The upper half of a toy crocodile's head covers a circuit board and guides a large button. With y forward and z up from the floor, it sits on a jaw 87 mm wide (91 over its cheeks) that ends at y 184; their joint rises 9 degrees forward from z 44 at y 101.5. Behind, it meets the back at a plane through that point, leaning back 12 degrees. Screws of 2.6 mm come up through the jaw at (±35, 133) and (±17, 165), in recesses 5.8 mm wide and 1 mm deep. The button, 42.6 x 29.4 mm around y 117, has a flange that stops upward at z 72. The board's top is at z 61, with 2.2 mm screws at (±28.3, 116.5). A visor 62 mm wide fills y 135.5 to 146 and is screwed at (±12, 152), z 59. Snout and button each take 70 N. Height limit 100 mm; 60,000 a year.

Everything in this head fits from below, so I make it one open shell of 2 mm ABS, injection moulded, with all bosses pointing down and drafted the same way.

A collar about 1.4 mm thick surrounds the button's opening and ends at z 72. It guides the button with 0.3 mm of play a side, and its lower edge stops the flange. A 70 N press goes through the board to its two screws, 35 N each, so their bosses run from the board up into the crown.

The four jaw bosses reach 1 mm past the joint into the recesses. They locate the head sideways before the screws are driven. Round the snout the shell's rim stands about 0.5 mm outside the jaw, so a hand there presses the two front bosses onto the floors of their recesses. With 70 N at y 175, 10 mm ahead of these bosses, the head also pulls on the rear screws, 32 mm behind them: 70 x 10 / 32 = 22 N, or 11 N each, which is far below what a 2.6 mm thread-forming screw holds in ABS.

At the neck the leaning cut would leave a knife edge, so the wall ends in a land 1.1 mm thick. Four teeth hang over the joint, and small raised scales mark the cheeks.

The part in CadQuery (millimetres):

```python
"""Head."""

import math
import cadquery as cq
from cadquery import Vector

SIDES = (-1, 1)  # left, right; the head points to +y
WALL = 2
THIN = 1.6
PIN_DRAFT = 0.6
GAP = 0.1  # between mouldings that only meet
BIG = dict(d=2.6, length=10, head=4.9, high=2.1, pilot=2.1, clear=3, boss=5.4)
SMALL = dict(d=2.2, length=6.5, head=4.2, high=1.8, pilot=1.75, clear=2.6, boss=4.6)
SEAM_Z = 44
NECK_Y, NECK_LEAN = 101.5, 12
NECK_LAND = 1.1  # the skull's wall ends this thick against the back
SKULL = [(0.01, 0.13), (0.03, 0.25), (0.07, 0.37), (0.12, 0.48), (0.19, 0.59), (0.28, 0.7), (0.39, 0.84), (0.6, 0.98)]
CHEEK_SCALES = [(36, 123), (37.7, 118), (34.3, 117)]
SPOT_H = 0.5
MOUTH_SLOPE, CROWN_SLOPE = 9, 14
BUTTON_Y = 116.5
CROWN_Z = 83.5
MOUTH_LINE = [(0, 186.5), (11, 185), (20, 180.5), (27, 173), (33, 162), (39, 152), (42.7, 141), (42.7, 127), (40, 114), (33, 102), (18, 94), (0, 92.5)]
CROWN_LINE = [(0, 123), (5, 123), (9, 122.5), (12, 121.5), (14, 120.5), (15, 119), (15.5, 117.3), (15.5, 115), (15, 112), (13, 109), (7, 107.5), (0, 107)]
FACE_RIBS = [
    [(0, 186.2, 63), (0, 181, 69.5), (0, 169, 69), (0, 157, 67.5), (0, 150, 72), (0, 144.5, 72), (0, 138, 83.5), (0, 133, 89.5)],
    [(11, 184.7, 63), (10.5, 180, 69), (10, 168, 68.5), (10, 156.5, 67), (10, 149.5, 71.5), (10, 144, 71.5), (9.5, 137.5, 83), (8.5, 133, 89.2)],
    [(19.8, 180.3, 62), (18.3, 176.5, 67.5), (18, 166, 67), (18, 155.5, 65.5), (18.5, 148.5, 70), (18.5, 143, 70.5), (17.5, 137, 81.5), (15.5, 132.5, 88.3)],
    [(26.7, 172.9, 60), (25, 170.5, 64.5), (24.7, 162, 64.5), (25, 153.5, 63.5), (25.5, 146.5, 68), (25.5, 141, 69.3), (24, 135.5, 79), (21, 131, 86.8)],
    [(32.7, 161.9, 57.5), (31.7, 160, 61), (31, 155, 61.7), (31, 149.5, 62.3), (30.8, 143.5, 66), (30.3, 138, 68.7), (28.3, 132.7, 77.3), (24.3, 128.3, 85.3)],
    [(38.7, 151.9, 55), (37.9, 150.5, 58), (37, 147.5, 60.5), (36, 143.5, 63), (35, 138.7, 66.3), (33.5, 134, 69.7), (31, 129, 76.7), (26, 124.7, 84.2)],
    [(42.4, 141, 53.5), (41.7, 140.3, 57), (40.5, 138.5, 60.5), (39.2, 135.5, 64), (37.5, 132, 67), (35.3, 128.5, 70.5), (32.3, 124.5, 76.7), (26.5, 120.7, 83.3)],
    [(42.5, 127, 52), (42, 126.7, 56), (41, 126, 60), (39.6, 124.7, 63.7), (37.8, 123.2, 67.2), (35.5, 121.3, 71), (32.2, 119, 76.7), (26.3, 116.7, 82.6)]]
BUTTON_LINE = [(0, 132), (9, 131.5), (17, 130), (20.3, 128.2), (21.5, 124.5), (21.6, 116), (20.7, 108.5), (19.4, 105), (16.3, 103.4), (9, 102.4), (0, 102)]
VISOR_LINE = [(0, 146.3), (11, 145.8), (21, 144), (28, 141), (31, 137.5), (28.5, 135.6), (21, 135.3), (11, 135.5), (0, 135.5)]
VISOR_FOOT_Z = 59
VISOR_SCREWS = [(s * 12, 152) for s in SIDES]
TEETH, TOOTH_R, TOOTH_L = [(20.1, 180.6), (27, 173.2)], 1.6, 4.5
HEAD_SCREWS = [(s * x, y) for x, y in ((35, 133), (17, 165)) for s in SIDES]
SPIGOT = 1  # the head's bosses sink so far into the jaw's recesses
COLLAR_Z = 72
BOARD_T = 1.6
HEAD_BOARD_Z = 59.4
HEAD_BOARD_SCREW_X = 28.3


def tan(degrees):
    return math.tan(math.radians(degrees))


def mouth_z(y):
    return SEAM_Z + (y - NECK_Y) * tan(MOUTH_SLOPE)


def crown_z(y):
    return CROWN_Z + (y - BUTTON_Y) * tan(CROWN_SLOPE)


def group(shapes):
    """Several solids on one workplane."""
    return cq.Workplane("XY").newObject(shapes)


def post(x, y, z0, z1, d, draft=PIN_DRAFT):
    """A round post that has the diameter d at z0 and narrows toward z1."""
    high = abs(z1 - z0)
    return cq.Solid.makeCone(d / 2, d / 2 - high * tan(draft), high, Vector(x, y, z0), Vector(0, 0, z1 - z0))


def beyond(y, lean, way):
    """All that lies ahead of (way 1) or behind (-1) a plane that crosses the seam at y and leans back."""
    low, high = ((y - (z - SEAM_Z) * tan(lean), z) for z in (-10, 110))
    corners = [low, high, (way * 260, high[1]), (way * 260, low[1])]
    return cq.Workplane("YZ", origin=(-80, 0, 0)).polyline(corners).close().extrude(160)


def pilot(x, y, z, way, screw, depth=None):
    """The hole for a thread-forming screw in a boss that ends at z."""
    return post(x, y, z - way * 0.5, z + way * (depth or screw["length"] - 0.8), screw["pilot"] + GAP)


def relaxed(points):
    """Points along the smooth curve that runs from the first of points to the last, close by the others."""
    p = [points[0] * 2 - points[1], *points, points[-1] * 2 - points[-2]]
    return [v for a, b, c, d in zip(p, p[1:], p[2:], p[3:]) for v in ((a + b * 4 + c) / 6, (a + (b + c) * 23 + d) / 48)] + [p[-2]]


def rib(start, end, shares):
    a, b = Vector(start), Vector(end)
    return [a, *(Vector(a.x + (b.x - a.x) * f, a.y + (b.y - a.y) * f, a.z + (b.z - a.z) * g) for f, g in shares), b]


def flipped(p):
    return Vector(-p.x, p.y, p.z)


def spacing(rings):
    spots = [0.0]
    for i in range(len(rings[0]) - 1):
        spots.append(spots[-1] + sum((r[i + 1] - r[i]).Length for r in rings) / len(rings))
    return spots


def loop(half, spots):
    """A smooth closed outline through a right half that starts and ends on x = 0."""
    ways = [Vector(half[1].x / spots[1], 0, 0), Vector(-half[-2].x / (spots[-1] - spots[-2]), 0, 0)]
    right = cq.Edge.makeSpline(list(half), tangents=ways, parameters=spots, scale=False)
    left = cq.Edge.makeSpline([flipped(p) for p in half[::-1]], tangents=ways[::-1], parameters=[spots[-1] - s for s in spots[::-1]], scale=False)
    return cq.Wire.assembleEdges([right, left])


def skin(ribs, inset=0):
    """A smooth solid over ribs that run from a flat rim to a flat cap. With inset it lies so far inside, and runs past the rim."""
    net = [[Vector(p) for p in ring] for ring in zip(*ribs)]
    spots = spacing(net)
    if inset:
        rim, cap = [(r[len(r) // 2] - r[0]).cross(r[-1] - r[0]).normalized() for r in (net[0], net[-1])]
        hand, inner = math.copysign(1, rim.dot(net[-1][0] - net[0][0])), []
        for k, r in enumerate(net):
            row = [flipped(r[1]), *r, flipped(r[-2])]
            along = [(p - a).normalized() + (b - p).normalized() for a, p, b in zip(row, r, row[2:])]
            legs = [[t.cross(q - p).normalized() for t, p, q in zip(along, net[j], net[j + 1])] for j in (max(k - 1, 0), min(k, len(net) - 2))]
            inner.append([p - (m + n).normalized() * (inset * hand / math.sqrt((m + n).Length / 2)) for p, m, n in zip(r, *legs)])
        inner[0] = [p - (q - p) * ((rim.dot(p - net[0][0]) + hand) / rim.dot(q - p)) for p, q in zip(*inner[:2])]
        inner[-1] = [p - cap * (cap.dot(p - net[-1][0]) + inset * hand) for p in inner[-1]]
        net = inner
    rings = list(zip(*map(relaxed, zip(*net))))
    return cq.Solid.makeLoft([loop(r, spots) for r in rings])


def grown(half, by, z=0):
    """The points of a right half outline, moved outward, at the height z."""
    p = [Vector(x, y, z) for x, y in half]
    p = [flipped(p[1]), *p, flipped(p[-2])]
    return [b + Vector(0, 0, 1).cross((b - a).normalized() + (c - b).normalized()).normalized() * by for a, b, c in zip(p, p[1:], p[2:])]


def upright(half, z0, z1, by=0, draft=PIN_DRAFT):
    """A drafted prism on a smooth outline, which is grown by so much at z0 and narrows toward z1."""
    spots = spacing([grown(half, 0)])
    return cq.Solid.makeLoft([loop(grown(half, by, z0), spots), loop(grown(half, by - abs(z1 - z0) * tan(draft), z1), spots)], True)


def head_skin(inset=0):
    ends = [((*a, mouth_z(a[1])), (*b, crown_z(b[1]))) for a, b in zip(MOUTH_LINE, CROWN_LINE)]
    return skin([[a, *r, b] for (a, b), r in zip(ends, FACE_RIBS)] + [rib(a, b, SKULL) for a, b in ends[len(FACE_RIBS):]], inset)


def spots_on(grown_skin, places, z0, z1):
    """Small raised scales on a steep face, left and right."""
    spots = []
    for px, y in places:
        for side in SIDES:
            x = side * px
            outlines = [
                cq.Wire.makePolygon([Vector(x + w, y, z), Vector(x, y + 2 * w, z), Vector(x - w, y, z), Vector(x, y - 2 * w, z)], close=True)
                for w, z in ((1.3, z0), (0.9, z1))
            ]
            spots.append(cq.Solid.makeLoft(outlines, True))
    return cq.Workplane(obj=grown_skin).intersect(group(spots))


def button_opening():
    return upright(BUTTON_LINE, COLLAR_Z - 1, CROWN_Z + 10, 0, -PIN_DRAFT)


def visor_opening():
    return upright(VISOR_LINE, VISOR_FOOT_Z, CROWN_Z + 10, 0, -PIN_DRAFT)


def head_boss_z(y):
    return mouth_z(y) - SPIGOT


def tooth(x, y):
    return (
        cq.Workplane("XZ", origin=(x, y, mouth_z(y)))
        .polyline([(0, -TOOTH_L), (0.8, -TOOTH_L), (TOOTH_R, 0), (0.5, TOOTH_L), (0, TOOTH_L)])
        .close()
        .revolve(360, (0, 0, 0), (0, 1, 0))
        .val()
    )


board_top, top = HEAD_BOARD_Z + BOARD_T, CROWN_Z + 10

room = cq.Workplane(obj=head_skin(WALL)).cut(beyond(NECK_Y + 1.5 * GAP + NECK_LAND, NECK_LEAN, -1))

# the way out through the neck, straight back from the room's end
neck = room.faces("%PLANE").faces(cq.selectors.NearestToPointSelector((0, NECK_Y, SEAM_Z + 10))).val()
neck_opening = cq.Solid.makeSolid(cq.Solid.extrudeLinear(neck, Vector(0, -2 * NECK_LAND, 0)).Shells()[0])

bosses = (
    [post(x, y, head_boss_z(y), top, BIG["boss"], -PIN_DRAFT) for x, y in HEAD_SCREWS]
    + [post(side * HEAD_BOARD_SCREW_X, BUTTON_Y, board_top, top, SMALL["boss"], -PIN_DRAFT) for side in SIDES]
    + [post(x, y, VISOR_FOOT_Z, top, SMALL["boss"], -PIN_DRAFT) for x, y in VISOR_SCREWS]
)
room = (
    room.cut(cq.Workplane(obj=upright(BUTTON_LINE, COLLAR_Z, top, THIN - 0.2, -PIN_DRAFT)))  # the collar that guides the button
    .cut(group(bosses))
)

pilots = (
    [pilot(x, y, head_boss_z(y), 1, BIG, 10) for x, y in HEAD_SCREWS]
    + [pilot(side * HEAD_BOARD_SCREW_X, BUTTON_Y, board_top, 1, SMALL, 10) for side in SIDES]
    + [pilot(x, y, VISOR_FOOT_Z, 1, SMALL, 6) for x, y in VISOR_SCREWS]
)
head = (
    cq.Workplane(obj=head_skin())
    .union(spots_on(head_skin(-SPOT_H), CHEEK_SCALES, 55, 80))
    .cut(beyond(NECK_Y + 1.5 * GAP, NECK_LEAN, -1))
    .cut(room)
    .cut(cq.Workplane(obj=neck_opening))
    .cut(group([button_opening(), visor_opening()]))
    .union(group([tooth(side * x, y) for x, y in TEETH for side in SIDES]))
    .union(group([post(x, y, head_boss_z(y), head_boss_z(y) + 3, BIG["boss"], -PIN_DRAFT) for x, y in HEAD_SCREWS]))
    .cut(group(pilots))
)

result = head
```
